Two masts at the front of a field robot hold satellite antennas. Design the mast; left and right should be the same piece.

- It stands on a beam's flat top. An M8 screw comes up through the beam on the mast's axis and reaches 20 mm into it.
- At 525 mm above the beam lies an antenna plate, held by the antenna's own M8 stud, which reaches 15 mm into the mast.
- A steadying bracket meets the outboard face, 20 mm from the axis, with an M5 screw 52 mm above the beam.
- Users clamp accessories with nuts for 8 mm slots to the front and rear faces, at any height.
- Behind the mast, a cabinet lid begins 31 mm from the axis.
- A person may push the top with 250 N.
- Outdoors; 40 a year.

Accessories at any height call for a continuous slot, and slotted profile brings that ready-made. I take 40 mm square in 6063-T6 with slots on two opposite faces, turned to front and rear. It leaves 11 mm to the lid. The other two faces are closed, so they hold no mud.

The profile's core hole is 6.8 mm, the tapping size for M8. Sawing to 525 mm and tapping 24 mm deep at both ends therefore gives both main fixings, with no welding.

A push at the top makes 250 N × 0.525 m = 131 N m. The foot tilts about its edge, 20 mm from the screw, which then carries 6.6 kN. An M8 screw of class 8.8 takes about 21 kN.

For the bracket, one 7 mm countersunk hole in a closed face takes an M5 rivet nut, since the wall is only 2.5 mm thick. Turned half round, the same piece serves the other side.

The model, in CadQuery:

```python
"""Post."""

import cadquery as cq

RIVET_HOLE = 7
RIVET_SINK = 1
BEAM_H = 60
BEAM_Z = 585
TUBE = 30
WALL = 3
BEAM_TOP = BEAM_Z + BEAM_H / 2
PROFILE = 40
CORE_D = 6.8
CORE_TAP = 24
PROFILE_SLOT = [(20, 4.1), (15.5, 4.1), (15.5, 10), (12, 10), (7.8, 5.5)]
PROFILE_VOID = [(17.5, 17.5), (17.5, 12.5), (10.5, 12.5), (5, 7)]
POST_TOP = 1140
FOOT_SCREW = 22


def quarter_turns(points, count):
    return [(-v, u) for u, v in quarter_turns(points, count - 1)] if count else points


def profile_outline(size, slot, sides):
    """A square section with broken corners and a slot in the given sides."""
    corner = [(size / 2, size / 2 - 1.5), (size / 2 - 1.5, size / 2)]
    groove = [(u, -v) for u, v in slot] + slot[::-1]
    return [p for k in range(4) for p in quarter_turns((groove if k in sides else []) + corner, k)]


POST_SECTION = profile_outline(PROFILE, PROFILE_SLOT, (0, 2))
POST_VOIDS = [quarter_turns(PROFILE_VOID + [(-u, v) for u, v in reversed(PROFILE_VOID)], k) for k in (0, 2)]


def slotted(outline, voids, length):
    """A length of slotted profile along z."""
    section = cq.Workplane("XY").circle(CORE_D / 2).polyline(outline).close()
    for void in voids:
        section = section.polyline(void).close()
    return section.extrude(length)


POST_L = POST_TOP - BEAM_TOP

post = slotted(POST_SECTION, POST_VOIDS, POST_L)
for end in ("<Z", ">Z"):
    post = post.faces(end).workplane(origin=(0, 0, 0)).hole(8, CORE_TAP)

# Countersunk hole for a rivet nut
post = post.copyWorkplane(
    cq.Workplane("XZ", origin=(0, -PROFILE / 2, TUBE + FOOT_SCREW))
).cskHole(RIVET_HOLE, RIVET_HOLE + 2 * RIVET_SINK, 90, depth=WALL + 1)

result = post
```
